This is the open lower hull of a tracked pool robot, and everything else is fixed to it. Datum: x from the centre plane, y rearward from midway between the axles, z from the pool floor, in mm.

- Four stub axles, 11.75 diameter, at y ±102, z 78. Each is clamped to a flat nut, 20 × 10 × 4, whose outer face is at x ±122.
- Pinion bushes, 16 outside, at (y −54.75, z 78) and (y −118.7, z 35.4) on both sides.
- Brush of radius 36.3 on the second of those axes, to x ±101.
- Tracks run outside x ±137, at radius 78 about the axles. The hull must clear the floor when the robot tips up at a wall.
- Suction inlet 150 × 25 at y 64.5.
- Upper hull meets it at z 155. Its four screws, at x ±117.5, y −82 and −20, are driven from below and share a 150 N lift.
- Dry box with the drive motors, on the hull's floor: four 3.5 screws from below at x ±87, y −63 and 4, and two 4 mm dowel holes at x ±83, y −26.
- Filter basket, 224 × 106 at y 87, with its foot at z 21 over the inlet. It lifts out upward.
- Nose and sensor panel: four 3.5 screws along y, at x ±70, z 116 and x ±99, z 147.
- Side covers, each with four posts, 7.4 mm across where they enter the hull, at y ±34, z 19.5 and 139, and two hooks at y 0, z 22 and 140.
- Rear wall: the lid's latch catches at y 150, z 144, and an M12 charging socket sits at x 46, z 125.
- Chlorinated water and sun. 30,000 a year.

One ASA injection moulding stands the sun unpainted and holds the wheel and pinion axes in one piece. Floor and side walls are 3.5 mm with 0.6° draft. A large slide on each side forms the bush seats, axle sockets and pockets.

The axle sockets are 19 mm deep and end in pillars behind the side walls. Each nut drops into a slot there, so the clamp force runs from steel to steel. Bush seats are 15.94 mm for a press fit.

The brush tunnel's roof is at z 80, 8 mm above the fins. The tail is bevelled to 73 mm from the rear axle, inside the track's 78, so the track meets the floor first.

Flutes run up the side walls and give a driver a straight way to the upper hull's screws. They are 13 mm across at the foot, but draft narrows them to 10 mm at the screws, so the driver must be slimmer than that.

The model, in build123d:

```python
"""Chassis."""

import math
from functools import cache
from build123d import *

WALL = 3
THICK = 3.5
DRAFT = 0.6
SMALL_CLEAR = 3.2
LARGE_CLEAR = 3.9
LARGE_BOSS = 7.6
SIDES = (1, -1)
AXLE_Y, AXLE_Z = 102, 78
AXLE_FOOT, AXLE_SEAT, AXLE_NUT = 122, 11.8, (10, 20, 4)  # the screw clamps the axle to its nut, steel on steel
CLIP_PLACES, POST_X, POST_PLACES, POST_D, SKID = (62, -56), 34, (61, -58.5), 8, (112, 164)  # heights from the axles; the skid's length and reach
MODULE = 1.5
RING_TEETH = 84
DRIVE_TEETH = 21
BRUSH_TEETH = 23
GEAR_X = 141.5
JOURNAL_D = 13.8
BOSS_X = 140
BUSH_SEAT = 15.94
BRUSH_ANGLE = 37 * 360 / RING_TEETH  # from the top of the wheel, over its front
MOTOR_Y = -AXLE_Y + MODULE * (RING_TEETH - DRIVE_TEETH) / 2
BRUSH_Y = -AXLE_Y - MODULE * (RING_TEETH - BRUSH_TEETH) / 2 * math.sin(math.radians(BRUSH_ANGLE))
BRUSH_Z = AXLE_Z + MODULE * (RING_TEETH - BRUSH_TEETH) / 2 * math.cos(math.radians(BRUSH_ANGLE))
HANGER_X = 9
SEAM_Z = 155
HALF_WIDTH = 133.5
REAR_Y = 164
REAR_R = 62
CREASE_Z = 111
BROW = [(-165, 222), (-165, 212), (-164.5, 202), (-162, 192), (-157, 183), (-150, 174), (-144, 165), (-141.5, 155), (-146, 145), (-153.5, 137), (-160, 129), (-166, 120), (-170, CREASE_Z)]
PANEL_Y = -121
NOSE_SCREWS, PANEL_SCREWS = (70, 116), (99, 147)  # x, z
CATCH_Y, CATCH_Z, CATCH_WINDOW, RAMP_Y = 150, 144, (24, 14), 159.5
FLOOR_Z, FRONT_Y, BULKHEAD_Z, SIDE_R, HOOD_X, HOOD_Z, HOOD_Y = 12, -137, 122, 68, 101, 80, -81
DECK_Z, WALL_X = FLOOR_Z + THICK, 130
TOWER_X, TOWER_Y, TOWER_Z, FLUTE_D, FLUTE_FLARE = 117.5, (-82, -20), SEAM_Z - THICK, 13, 2  # the shell's screws sit in flutes of the side walls
INLET, INLET_Y, SKIRT_Y, DRAIN_AT, STUD_PITCH = (150, 25), 64.5, 91, (58, 104), 24
SOCKET_AT = (46, 125)
FLOAT_AT = (50, -114)
TAIL = [(133, FLOOR_Z), (150, 23), (180, 83)]  # inside the rear tracks' circle, so that it clears the floor at the foot of a wall
PILLAR, PILLAR_X, PILLAR_TOP = (-8.4, 11), 115.6, 88  # behind each axle; its sides are measured from there toward the middle
FORK_X, FORK_Y, FORK_Z, LEAD_D = 124, (52, 80), 130, 4.6  # forks that guide the charging lead past the basket
BOX_FEET = [(87, -63), (87, 4)]
DOWEL_D = 4
STRAP_AT = (83, -26)
BASKET = (224, 106, 16)
BASKET_Y = 87
BASKET_Z = 21
X, Y, Z = Vector(1, 0, 0), Vector(0, 1, 0), Vector(0, 0, 1)
CUT, KEEP = Mode.SUBTRACT, Mode.INTERSECT


def lean(height, angle=DRAFT):
    return height * math.tan(math.radians(angle))


def outward(at):
    return X if at[0] > 0 else -X


def inward(at):
    return -outward(at)


def plane(at, axis=Z):
    """A plane at a place that faces along an axis, or outward or inward on that side of the robot."""
    axis = axis(at) if callable(axis) else axis
    return Plane(at, Y if abs(axis.X) > 0.5 else X, axis)


def oblong(at, width, height, radius=0, axis=Z):
    """A rectangle with round corners or round ends, facing along the axis."""
    with BuildSketch(plane(at, axis)) as sketch:
        if not radius:
            Rectangle(width, height)
        elif 2 * radius >= height:
            SlotOverall(width, height)
        else:
            RectangleRounded(width, height, radius)
    return sketch.sketch.face()


def rounds(places, d, axis=Z):
    return [Face(Wire.make_circle(d / 2, plane(at, axis))) for at in places]


def outline(points, on=Plane.XY, radius=0):
    with BuildSketch(on) as sketch:
        Polygon(*points, align=None)
        if radius:
            fillet(sketch.vertices(), radius)
    return sketch.sketch.face()


def boss(places, d, length, axis=Z, mode=Mode.ADD, draft=DRAFT):
    """Round bosses, or cored pockets, that narrow as they run along the axis."""
    add([Solid.make_cone(d / 2, d / 2 - lean(length, draft), length, plane(at, axis)) for at in places], mode=mode)


def lead_in(places, d, axis=Z, mode=CUT):
    """Chamfers at the mouths of seats."""
    boss(places, d + 1, 0.6, axis, mode, 45)


def pair(x, y, z):
    return [(s * x, y, z) for s in SIDES]


def tub_outline(z, inset, front):
    """The body in plan: straight sides and two large corners at the rear."""
    with BuildSketch(Plane.XY.offset(z)) as sketch:
        with Locations((0, (front + REAR_Y - inset) / 2)):
            Rectangle(2 * (HALF_WIDTH - inset), REAR_Y - inset - front)
        fillet(sketch.vertices().group_by(Axis.Y)[-1], REAR_R - inset)
    return sketch.sketch.face()


def inside_line(points, inset):
    near = [(points[max(k - 1, 0)], points[min(k + 1, len(points) - 1)]) for k in range(len(points))]
    return [(y + inset * (1.05 if z == CREASE_Z else math.hypot(1, (b[0] - a[0]) / (b[1] - a[1]))), z) for (y, z), (a, b) in zip(points, near)]


def side_outline(inset):
    """The chassis from the side: round about the front axle, bevelled twice under the tail."""
    r, low = SIDE_R - inset, FLOOR_Z + inset
    on_arc = lambda z: (-AXLE_Y - math.sqrt(r * r - (z - AXLE_Z) ** 2), z)
    step = CREASE_Z - 1
    under_nose = [(y + 7.9, z) for y, z in inside_line(BROW, WALL + 0.6) if CREASE_Z <= z <= SEAM_Z]
    with BuildSketch(Plane.YZ) as sketch:
        with BuildLine():
            ThreePointArc(on_arc(low), on_arc(AXLE_Z), on_arc(step))
            front = [(under_nose[-1][0], step), *under_nose[-2::-1], (under_nose[0][0], 190)] if not inset else [(on_arc(step)[0], 190)]
            tail = [(y + dy * inset, z + dz * inset) for (y, z), (dy, dz) in zip(TAIL, ((-0.3, 1), (-0.75, 0.7), (0, 2.2)))]
            Polyline(on_arc(step), *front, (180, 190), *tail[::-1], on_arc(low))
        make_face()
    return sketch.sketch.face()


@cache
def tub(inset, front, top=SEAM_Z):
    with BuildPart() as body:
        extrude(tub_outline(top, inset - lean(top - SEAM_Z), front), top, dir=-Z, taper=DRAFT)
        extrude(side_outline(inset), 140, both=True, mode=KEEP)
    return body.part


@cache
def hood(grow, low, front):
    """The tunnel over the brush."""
    with BuildPart() as body:
        extrude(oblong((0, (front + HOOD_Y + grow) / 2, low), 2 * (HOOD_X + grow + lean(HOOD_Z - low)), HOOD_Y + grow + 2 * lean(BRUSH_Z - low) - front), HOOD_Z + grow - low, taper=DRAFT)
        extrude(outline([(HOOD_Y + 10, 45 + 1.4 * grow), (HOOD_Y + 10, 95), (HOOD_Y - 40 + 1.4 * grow, 95)], Plane.YZ), 120, both=True, mode=CUT)
    return body.part


@cache
def channel(grow):
    """The finger channel in the rear wall, under whose roof the latch hooks."""
    top = CATCH_Z + 0.2 + grow
    with BuildPart() as body:
        extrude(oblong((0, CATCH_Y + WALL - grow + 15, top), 40 + 2 * grow, 30, 2 + grow, -Z), top, taper=-DRAFT)
    return body.part


def catch_window():
    return extrude(oblong((0, CATCH_Y - 1, CATCH_Z + 0.2 - CATCH_WINDOW[1] / 2), *CATCH_WINDOW, 0, Y), WALL + 2, mode=Mode.PRIVATE)


@cache
def front_bay():
    """The room between the side plates, ahead of the bulkhead."""
    with BuildPart() as body:
        extrude(oblong((0, FRONT_Y + lean(200 - BULKHEAD_Z) - 30, 200), 2 * (HALF_WIDTH - WALL + lean(200 - SEAM_Z)), 60, 0, -Z), 200, taper=DRAFT)
    return body.part


TOWERS = [(s * TOWER_X, y) for s in SIDES for y in TOWER_Y]
SKIRT_STUDS = [(2 * k * STUD_PITCH, 0) for k in range(-2, 3)]
DRAIN_STUDS = [(k * STUD_PITCH, 0) for k in (-1, 0, 1)]
STUD_HOLE = 4.2


def flutes(grow, top, sides=SIDES):
    """Channels up the side walls, open behind the tracks, in which a driver reaches the shell's screws."""
    radius = FLUTE_D / 2 + grow
    start = Vector(0, radius).rotate(Axis.Z, FLUTE_FLARE)
    mouth = Vector(26, start.Y + lean(26 - start.X, FLUTE_FLARE))
    with BuildPart() as flute:
        with BuildSketch(Plane.XY.offset(FLOOR_Z)):
            with BuildLine():
                ThreePointArc(start, (-radius, 0), (start.X, -start.Y))
                Polyline(start, mouth, (mouth.X, -mouth.Y), (start.X, -start.Y))
            make_face()
        extrude(amount=top - FLOOR_Z, taper=DRAFT)
    return [Pos(s * TOWER_X, y) * Rot(0, 0, 90 - s * 90) * flute.part for s in sides for y in TOWER_Y]


def chimney_outline(grow, z):
    """The mouth of the basket's chimney, over the inlet."""
    return oblong((0, INLET_Y - 1.4, z), INLET[0] + 14 + 2 * grow, INLET[1] + 15.8 + 2 * grow, 5 + grow)


def wall_x(z):
    """The inner face of a side wall at height z."""
    return HALF_WIDTH - THICK - lean(SEAM_Z - z)


AXLES = [(t * AXLE_Y, AXLE_Z) for t in SIDES]
BUSHES = [(MOTOR_Y, AXLE_Z), (BRUSH_Y, BRUSH_Z)]
POSTS = [(t * POST_X, AXLE_Z + z) for z in POST_PLACES for t in SIDES]


def flanks(x, places):
    return [(s * x, y, z) for y, z in places for s in SIDES]


def pillar_reliefs(sides=SIDES):
    """Pockets that core the axles' pillars out from the side, under the sockets."""
    width, middle = PILLAR[1] - PILLAR[0] - 5, AXLE_Y - sum(PILLAR) / 2 - 1
    with BuildPart() as reliefs:
        for x, top in ((PILLAR_X + WALL, AXLE_Z - AXLE_NUT[1] / 2 - THICK), (AXLE_FOOT + THICK, AXLE_Z - 9.8)):
            extrude([oblong((s * x, t * middle, top / 2), width, top, 0, outward) for s in sides for t in SIDES], GEAR_X - x, taper=-DRAFT)
    return reliefs.part.solids()


def side_holes(sides=SIDES):
    """The seats and windows in the side walls, which the slides' pins form."""
    on = lambda x, places: [p for p in flanks(x, places) if math.copysign(1, p[0]) in sides]
    with BuildPart() as pins:
        extrude(rounds(on(145, BUSHES), BUSH_SEAT, inward), 145 - WALL_X + 4)
        extrude(rounds(on(145, BUSHES[1:]), JOURNAL_D, inward), 145 - HOOD_X + 1)
        extrude(rounds(on(145, AXLES), AXLE_SEAT, inward), 145 - AXLE_FOOT)
        extrude([oblong(p, 14.9, 3.8, 0, inward) for p in on(145, [(0, AXLE_Z + z + math.copysign(0.65, z)) for z in CLIP_PLACES])], 17, taper=DRAFT)
    return pins.part.solids()


@cache
def make_chassis():
    ear_y, roof = PANEL_Y + WALL, HOOD_Z + WALL
    with BuildPart() as room:
        add(tub(THICK, FRONT_Y + 2.4 - lean(200 - BULKHEAD_Z), 200))
        add([hood(WALL, FLOOR_Z, -150), channel(WALL)], mode=CUT)
        add(flutes(WALL, SEAM_Z), mode=CUT)
    with BuildPart() as seat:  # of a stub axle, with its gussets
        boss([(0, 0, 0)], 18.5, GEAR_X - 0.3 - WALL_X - 1)
        gusset = extrude(outline([(7, 9), (9, 9), (20, 1.5), (20, -1.3), (7, -1.3)], Plane.XZ), 2, both=True, mode=Mode.PRIVATE)
        gusset &= extrude(oblong((0, 0, -1.3), 42, 2.2), 11, taper=DRAFT, mode=Mode.PRIVATE)
        with PolarLocations(0, 5, -120, 300):
            add(gusset)
    with BuildPart() as skids:  # they bear the tracks' lower runs on a step
        for s in SIDES:
            runner = lambda half, high: [(-half, FLOOR_Z + high), (-half, FLOOR_Z + 2), (6 - half, FLOOR_Z), (half - 6, FLOOR_Z), (half, FLOOR_Z + 2), (half, FLOOR_Z + high)]
            loft([outline(runner(SKID[0] / 2 - less, THICK - less), Plane.YZ.offset(s * x)) for x, less in ((WALL_X + 1.5, 0), (SKID[1], 0.4))])
    with BuildPart() as fittings:
        boss([(*p, SEAM_Z) for p in TOWERS], LARGE_BOSS + 4.4, 1.5)  # collars that locate the shell's bosses
        boss([(*p, SEAM_Z + 1.5) for p in TOWERS], LARGE_BOSS + 0.5, 1.5, -Z, CUT)
        extrude([oblong(p, 14.6, 4.4) for p in pair(96, ear_y + 1.7, roof)], 178 - roof, taper=0.5)  # ears for the sensor panel
        extrude([oblong(p, 3, ear_y - FRONT_Y) for p in pair(90.6, (ear_y + FRONT_Y) / 2 + 1, roof)], BULKHEAD_Z - roof, taper=DRAFT)  # their braces
        boss(pair(*FLOAT_AT, roof), 4.4, 20)
        extrude([oblong(p, 2.2, BASKET[1] - 16) for p in pair(90, BASKET_Y, DECK_Z)], BASKET_Z - DECK_Z, taper=1)  # rails under the basket
        guides = [oblong(p, 8, 2.4) for t in SIDES for p in pair(BASKET[0] / 2 + 2.7, BASKET_Y + t * 25, DECK_Z)]
        guides += [oblong(p, 2.4, 5) for t in SIDES for p in pair(80, BASKET_Y + t * (BASKET[1] / 2 + 1.2), DECK_Z)]
        extrude(guides, 25, taper=DRAFT)
        extrude([oblong(p, 13.6, 3.6) for y in FORK_Y for p in pair(FORK_X + 0.7, y, DECK_Z)], FORK_Z + 5 - DECK_Z, taper=0.5)
        extrude([oblong((FORK_X, y, FORK_Z - LEAD_D / 2 - 0.2), LEAD_D + 0.2, 5) for y in FORK_Y], 10, taper=-1, mode=CUT)
        extrude(chimney_outline(1.5, DECK_Z), BASKET_Z - DECK_Z, taper=1)  # the basket sits on this seat and over its spigot, so no dirt passes it by
        extrude(chimney_outline(-0.4, BASKET_Z), 5, taper=6)
        extrude(chimney_outline(-2.7, DECK_Z), BASKET_Z + 5 - DECK_Z, taper=-1, mode=CUT)
        extrude([oblong(p, WALL_X - PILLAR_X, PILLAR[1] - PILLAR[0], 0, -Z) for t in SIDES for p in pair((WALL_X + PILLAR_X) / 2, t * (AXLE_Y - sum(PILLAR) / 2), PILLAR_TOP)],
                PILLAR_TOP - DECK_Z, taper=-DRAFT)  # pillars that deepen the axles' sockets and trap their nuts
        for x, below in ((AXLE_FOOT, 7), (AXLE_FOOT - 10.4, 11.2)):  # cored out beside the flutes
            extrude([oblong(p, 24, 5, 0, -Z) for t in SIDES for p in pair(x, t * (AXLE_Y - PILLAR[1] + 0.5), PILLAR_TOP)], PILLAR_TOP - AXLE_Z + below, taper=DRAFT, mode=CUT)
        boss([(*STRAP_AT, DECK_Z)], DOWEL_D - 0.1, 4)  # two dowels locate the dry box; the second is relieved across
        extrude(oblong((-STRAP_AT[0], STRAP_AT[1], DECK_Z), DOWEL_D - 0.1, 2.6, 2).rotate(Axis((-STRAP_AT[0], STRAP_AT[1], 0), Z), 90), 4, taper=DRAFT)
        chamfer([edge for edge in fittings.edges() if abs(edge.center().Z - DECK_Z - 4) < 0.01 and abs(edge.center().Y - STRAP_AT[1]) < DOWEL_D], 0.6)
        extrude([oblong((k * 9, CATCH_Y + 6, CATCH_Z + 1), 2.4, 11) for k in (-1, 0, 1)], SEAM_Z - CATCH_Z - 1, taper=DRAFT)  # ribs that lead the latch's tip onto its catch
        boss(flanks(WALL_X + 1, POSTS), POST_D + 4.4, BOSS_X - WALL_X - 1.5, outward)  # sockets of the side covers' posts
        extrude(outline([(y, z + 1) for y, z in TAIL] + [(TAIL[2][0], FLOOR_Z)], Plane.YZ), 100, both=True, mode=CUT)
        boss(flanks(WALL_X + 0.5, BUSHES), BUSH_SEAT + 6, BOSS_X - WALL_X - 0.5, outward)
        with Locations(*[Plane(p, Z, outward(p)) for p in flanks(WALL_X + 1, AXLES)]):
            add(seat.part)
    with BuildPart() as across:  # holes through the walls
        add([*side_holes(), *pillar_reliefs()])
        lead_in(flanks(BOSS_X, BUSHES), BUSH_SEAT, inward, Mode.ADD)
        lead_in(flanks(GEAR_X - 0.3, AXLES), AXLE_SEAT, inward, Mode.ADD)
        for y, z in POSTS:
            boss(pair(BOSS_X - 0.5, y, z), POST_D - 0.4, BOSS_X - 0.5 - wall_x(z) - THICK, inward)
        lead_in(flanks(BOSS_X - 0.5, POSTS), POST_D - 0.4, inward, Mode.ADD)
        extrude(rounds(pair(NOSE_SCREWS[0], FRONT_Y - 2, NOSE_SCREWS[1]) + pair(PANEL_SCREWS[0], ear_y - 2, PANEL_SCREWS[1]), LARGE_CLEAR, Y), 7)
        extrude(rounds([(SOCKET_AT[0], REAR_Y + 1, SOCKET_AT[1])], 12.2, -Y), 6)
        add(catch_window())
    with BuildPart() as upright:  # flutes, and holes through floor and hood
        extrude(oblong((0, INLET_Y, FLOOR_Z), INLET[0] + 0.5, INLET[1] + 0.5, 4), 20, taper=1)
        add(flutes(0, TOWER_Z))
        extrude(rounds([(*p, TOWER_Z) for p in TOWERS], LARGE_CLEAR), THICK)
        extrude(rounds([(s * x, y, FLOOR_Z) for x, y in BOX_FEET for s in SIDES], LARGE_CLEAR), THICK)
        extrude(rounds(pair(HANGER_X, BRUSH_Y, HOOD_Z), SMALL_CLEAR), WALL)
        extrude(rounds([(x, SKIRT_Y, FLOOR_Z) for x, y in SKIRT_STUDS] + [(s * DRAIN_AT[0] + x, DRAIN_AT[1], FLOOR_Z) for s in SIDES for x, y in DRAIN_STUDS], STUD_HOLE), THICK)
        extrude([oblong((s * DRAIN_AT[0] + k * 18, DRAIN_AT[1] + 16, FLOOR_Z), 14, 18, 3) for s in SIDES for k in (-1, 0, 1)], THICK, taper=1)
        wide, high, thick = AXLE_NUT
        for x, y, z in flanks(AXLE_FOOT, AXLES):  # each nut drops into a slot, which has a notch for the screw's tip
            s = math.copysign(1, x)
            loft([oblong((x - s * (thick + play) / 2, y, z + t * high / 2), thick + play, wide + play) for t, play in ((-1, 0.2), (1, 0.6))])
            extrude(oblong((s * (PILLAR_X + 1), y, z - 3.5), 4, 6), high, taper=-DRAFT)
        extrude(outline([(CATCH_Y - 1, CATCH_Z + 0.2), (RAMP_Y, SEAM_Z), (CATCH_Y - 1, SEAM_Z)], Plane.YZ), 25, both=True)  # the catch's lead-in
    with BuildPart() as chassis:
        add(tub(0, -180))
        extrude(oblong((0, FRONT_Y, BULKHEAD_Z), 2 * wall_x(BULKHEAD_Z) - 2, 12), 40, taper=-DRAFT, mode=CUT)
        add(room.part, mode=CUT)
        add(fittings.part)
        add([front_bay(), hood(0, FLOOR_Z - 1, -150), channel(0)], mode=CUT)
        add(across.part, mode=CUT)
        add(upright.part, mode=CUT)
        add(skids.part)
    return chassis.part


result = make_chassis()
```
